Please draw the wheel centre for a small two-motor robot; a rubber tyre goes round it.

All distances run outward from the gearbox's face. The shaft is plastic, 5.4 across with two flats 3.7 apart, ends at 9, and has a 1.8 hole in its end for a screw. A ring 9 across stands 0.4 proud round it. The chassis wall ends at 2.8, with a 10 mm hole for the shaft. The wheel runs outside the wall, with its inner face at 4.8. Two M3 screw heads, 5.6 across, stand on the wall and end at 5.2; their middles lie 22.3 from the shaft's axis.

The tyre is 25 wide. Its two edge beads, each 3 wide, sit on a 55 diameter; between them it needs support at 58.

The motor stalls at 0.15 N m, and the wheel carries about 3 N. It must come off with a screwdriver. 40,000 a year.

From the wheel's inner face outward only 4.2 mm of shaft are left, too little to hold an overhung wheel. So a stem 8.6 across reaches 3.8 inward through the chassis hole, with 0.7 clear all round, and stops 0.6 short of the gearbox's ring. That gives 8 mm of bore on the shaft. The two screw heads reach 0.4 into the open barrel and clear its wall by 1.1.

The bore has the shaft's two flats. At 0.15 N m they see a peak of about 7 MPa if the whole 8 mm bears. The bore's draft leaves 0.08 free on each side at its mouth, so the far end bears first; on a quarter of the length the peak is 29 MPa, which ABS, with a yield of about 40, still takes. A tapping screw, sunk in a 5 mm well, clamps a 2 mm floor against the shaft's end.

A solid 58 ridge on a barrel wall of about 1.5 would sink in the mould, so 24 ribs, 1.6 thick, carry the tyre between its beads. The mould parts on their crest, with draft to both sides and no slides. The face is dished by 4.5 and has eight openings, deepened by collars behind.

The dish is 51 wide, which leaves a rim of 2 round it; at 48.6 the rim would be 3.2 thick, and would sink as the solid ridge would. The collars have 1 degree of draft outside and a wall of 0.8, which leaves 1.3 of steel between neighbours; a wall of 1.2 would leave only 0.5, too thin for a blade 3 deep.

The model, in CadQuery:

```python
"""Hub. Its inner face lies on z = 0, 4.8 out from the gearbox's face, and z points outward; WHEEL_X and MOTOR_X count from the robot's middle."""

import math
import cadquery as cq

WALL = 2
DRAFT = 1
SEAT_DRAFT = 0.6  # on the barrel, the stem and its bore
WHEEL_W = 25
WHEEL_X = 52  # inner face
RIM_D = 55
RIDGE_D = 58  # over the ribs that the tyre's beads straddle
RIDGE_RIBS = (24, 1.6)  # their number and thickness
BEAD_W = 3
DISH = 4.5
DISH_D = 51  # leaves a rim of 2, which doesn't sink
BARREL_D = 52.4  # inside, at the mouth
OPENINGS = 8
OPENING = (10.5, 8)  # radial, across
OPENING_R = 15.5
COLLAR = (0.8, 3)  # wall and height behind each opening; leaves 1.3 of steel between neighbours
NAVE_D = 14
STEM_D = 8.6
STEM_BORE = 8  # depth on the shaft
WHEEL_SCREW_WELL = 5
MOTOR_X = 47.2  # the gearbox's face
SHAFT_D = 5.4
SHAFT_FLAT = 3.7
SHAFT_OUT = 9


def slope(degrees):
    return math.tan(math.radians(degrees))


def facing_down(z):
    """A sketch plane at z from which an extrusion runs down; a sketch on it is mirrored in y."""
    return cq.Plane(origin=(0, 0, z), xDir=(1, 0, 0), normal=(0, 0, -1))


SHAFT_END = MOTOR_X + SHAFT_OUT - WHEEL_X
WEB_Z = WHEEL_W - DISH - WALL

rim, stem, nave, well = RIM_D / 2, STEM_D / 2, NAVE_D / 2, WHEEL_SCREW_WELL / 2
top, mouth, floor = WHEEL_W, SHAFT_END - STEM_BORE, SHAFT_END + WALL
crest, edge, ease = rim + (top / 2 - BEAD_W) * slope(SEAT_DRAFT), rim - BEAD_W * slope(SEAT_DRAFT), STEM_BORE * slope(SEAT_DRAFT)

section = cq.Sketch().polygon([
    (0, mouth), (stem, mouth), (stem + (top - mouth) * slope(SEAT_DRAFT), top - WALL), (nave - 1.1, top - WALL), (nave - 0.6, WEB_Z),
    (BARREL_D / 2 - WEB_Z * slope(SEAT_DRAFT), WEB_Z), (BARREL_D / 2, 0), (edge, 0), (crest, top / 2),
    (edge, top), (rim - 1.5, top), (DISH_D / 2 + 0.2, top - 1.2), (DISH_D / 2, top - DISH),
    (nave + 1, top - DISH), (nave, top), (nave - 1.8, top), (nave - 2, top - 0.6), (well + 0.2, top - 0.6), (well, floor), (0, floor),
    (0, mouth)])
for r, z, radius in ((DISH_D / 2, top - DISH, 1.5), (nave + 1, top - DISH, 1), (nave, top, 0.8), (edge, top, 0.5)):
    section = section.vertices(cq.selectors.NearestToPointSelector((r, z, 0))).fillet(radius).reset()
hub = cq.Workplane("XZ").placeSketch(section).revolve(360, (0, 0, 0), (0, 1, 0))

# ribs that carry the tyre between its beads
rib_depth = RIDGE_D / 2 - rim + 0.5
ribs = (
    cq.Workplane("XY", origin=(0, 0, top / 2))
    .polarArray(RIDGE_D / 2 - rib_depth / 2, 0, 360, RIDGE_RIBS[0])
    .rect(rib_depth, RIDGE_RIBS[1])
    .extrude(top / 2 - BEAD_W, both=True, taper=DRAFT)
)
hub = hub.union(ribs)

# collars that deepen the openings
collars = (
    cq.Workplane(facing_down(WEB_Z))
    .polarArray(OPENING_R, 0, 360, OPENINGS)
    .slot2D(OPENING[0] + 2 * COLLAR[0], OPENING[1] + 2 * COLLAR[0])
    .extrude(COLLAR[1], taper=DRAFT)
)
openings = (
    cq.Workplane(facing_down(top - DISH))
    .polarArray(OPENING_R, 0, 360, OPENINGS)
    .slot2D(*OPENING)
    .extrude(WALL + COLLAR[1], taper=DRAFT)
)
hub = hub.union(collars).cut(openings)

# TT gear motor shaft, 5.4 with flats 3.7 apart
shaft = cq.Sketch().circle(SHAFT_D / 2 + ease).rect(SHAFT_FLAT + 2 * ease, STEM_D, mode="i")
hub = hub.cut(
    cq.Workplane("XY", origin=(0, 0, mouth)).placeSketch(shaft).extrude(STEM_BORE, taper=SEAT_DRAFT)
)
hub = hub.newObject(hub.faces("<Z").val().innerWires()[0].Edges()).chamfer(0.4)
hub = hub.cut(cq.Workplane("XY", origin=(0, 0, mouth)).circle(1.2).extrude(top - mouth))

result = hub
```
